Below its doors, a wheeled cabinet 1200 mm wide has a step 28 mm deep, which a plinth must fill flush with the door faces and protect from knocks in doorways. Taking the front frame's plane and the shell's lower edge as datum, the floor tray shows a front face in that plane from 1 to 69 mm up, and from its foot a flat return runs 20 mm rearward, its underside 1 mm up. The side walls' front returns lie in the same plane out to ±600 mm from the centreline, with lips running 20 mm rearward at ±570 mm; the lowest hinge brackets start 69 mm up, and 300 cabinets are built a year.

Knocks are the only load here, so shape can do the work of thickness. I laser-cut the plinth from 1 mm DC01 and fold flanges rearward on all four edges of a face 1200 mm long and 64 mm high.

The upper flange is 28 mm deep and meets the floor tray's front. The lower one is 48 mm deep: it crosses the same step and then laps the tray's return by 20 mm for welding. With the tray's front, they close a box that resists a blow much better than a single sheet.

The end flanges, also 28 mm, meet the side walls' returns, so no open end shows. The upper and lower flanges stop at 568 mm from the centreline, which lets the lower one pass between the side walls' lips with 2 mm to spare. The height leaves 5 mm under the hinge brackets. The plinth is coated with the shell.

The part in FreeCAD (millimetres):

```python
"""Plinth. y = 0 is its front face, 28 mm ahead of the front frame's plane, and +y points forward; z = 0 is the shell's lower edge."""

import FreeCAD as App
import Part
from FreeCAD import Vector

T = 1
BEND_R, RELIEF = 0.8, 2.5 * T  # inside radius, in thicknesses; from a bend's outer face to the end of its relief
WIDTH = 1200
DEPTH = 650
DOOR_T, DOOR_GAP = 20, 8  # the gasket fills the gap
HALF, FRONT = WIDTH / 2, DEPTH + DOOR_GAP + DOOR_T
FRONT_RETURN = 30
LIP = 20
OPENING = HALF - FRONT_RETURN
PLINTH_H = 64


def rounded(points, r):
    """Edges of an open polyline, with its square corners rounded."""
    edges = []
    start = points[0]
    for a, p, b in zip(points, points[1:], points[2:]):
        u, v = (a - p).normalize(), (b - p).normalize()
        middle = p + (u + v) * r - (u + v).normalize() * r
        edges.append(Part.LineSegment(start, p + u * r).toShape())
        edges.append(Part.Arc(p + u * r, middle, p + v * r).toShape())
        start = p + v * r
    edges.append(Part.LineSegment(start, points[-1]).toShape())
    return edges


def section(normal, *points, t=T, bend=BEND_R):
    """Folded sheet seen end-on. The points follow its outer face, and the metal lies to their left."""
    left = [normal.cross(b - a).normalize() for a, b in zip(points, points[1:])]
    inner = [p + (a + b) * (t / (1 + a.dot(b))) for p, a, b in zip(points, left[:1] + left, left + left[-1:])]
    edges = rounded(points, (bend + 1) * t)
    edges.append(Part.LineSegment(points[-1], inner[-1]).toShape())
    edges += rounded(inner[::-1], bend * t)
    edges.append(Part.LineSegment(inner[0], points[0]).toShape())
    return Part.Face(Part.Wire(edges))


deep = FRONT - DEPTH

# its lower flange laps under the floor
x = OPENING - 2
flanged = section(
    Vector(1, 0, 0),
    Vector(-x, -deep - LIP, 0),
    Vector(-x, 0, 0),
    Vector(-x, 0, PLINTH_H),
    Vector(-x, -deep, PLINTH_H),
).extrude(Vector(2 * x, 0, 0))

channel = section(
    Vector(0, 0, 1),
    Vector(HALF, -deep, RELIEF),
    Vector(HALF, 0, RELIEF),
    Vector(-HALF, 0, RELIEF),
    Vector(-HALF, -deep, RELIEF),
).extrude(Vector(0, 0, PLINTH_H - 2 * RELIEF))

result = flanged.fuse(channel).removeSplitter()
Part.show(result)
```
